The wall of a small vented tank holds water or glycol mix between -15 and 25 °C inside a foam jacket, in a chiller built 1,500 times a year. It joins a floor and a lid, both discs of 176 mm diameter and 1.2 mm thickness, 118 mm apart; both carry pipework, so each must go on in one position only, and the joints must be watertight. Measured from the floor's upper face, two 6.35 mm level tubes enter on one vertical line at 6.8 and 111.8 mm; a cooling coil inside reaches a radius of 84 mm, and 200 N may press on the lid.

Water-glycol, cold and welded joints point to 304 stainless. The pressure is only the liquid's own head, and 200 N over the ring's section of about 500 mm² is 0.4 MPa. So a wall of 0.91 mm is ample, and leaves 3 mm round the coil.

The shell is cut flat, rolled to 176 mm outside, so that it ends flush with the discs, and closed with one welded seam. Deep drawing would save the seam but needs a press tool that 1,500 a year do not repay.

Three tabs, 8 mm wide, stand out at each end by the thickness of a disc and enter slots in its rim. They sit at 20°, 130° and -100° from the level tubes. These uneven angles leave floor and lid only one way to turn, and the tabs hold them for welding. With the third tab at -105°, two of the three gaps between tabs would be equal (110°, 125° and 125°), and a disc laid upside down would still fit. At -100° the gaps are 110°, 130° and 120°: when two slots of an upturned disc meet their tabs, the third is at least 10° or 15 mm off, and the disc doesn't go on. The designers of floor and lid are asked to move the slot at -105° in each disc to -100° as well.

The two level holes are 6.5 mm, a close fit for the tubes to be welded in.

CAD program (build123d, mm):

```python
"""Tank shell."""

from build123d import *

RIGHT = (1, 0, 0)
CUT = Mode.SUBTRACT
SHEET = 1.21
DECK = 344
TANK_R = 88
TANK_WALL = 0.91
TANK_H = 118
FOAM = 18
TANK_Z = DECK + FOAM
TANK_TABS, TANK_TAB_W = (130, 20, -100), 8  # no two gaps alike, so that no disc fits upside down
LEVEL_Z = (370, 475)


def seats(way, points):
    return [Plane(point, z_dir=way).location for point in points]


def rod(d, start, end, places=(Location(),), mode=Mode.ADD):
    with Locations(*[place * Pos(0, 0, (start + end) / 2) for place in places]):
        Cylinder(d / 2, abs(end - start), mode=mode)


def pierce(d, places):
    rod(d, -6, 3, places, CUT)


with BuildPart() as part:
    rod(2 * TANK_R + 2, 0, TANK_H)
    with Locations(*[Rot(0, 0, angle) * Pos(TANK_R, 0, TANK_H / 2) for angle in TANK_TABS]):
        Box(4 * TANK_WALL, TANK_TAB_W, TANK_H + 2 * SHEET)
    rod(2 * TANK_R, -SHEET, TANK_H + SHEET, mode=Mode.INTERSECT)
    rod(2 * (TANK_R - TANK_WALL), -SHEET, TANK_H + SHEET, mode=CUT)
    pierce(6.5, seats(RIGHT, [(TANK_R, 0, z - TANK_Z - SHEET) for z in LEVEL_Z]))

result = part.part
```
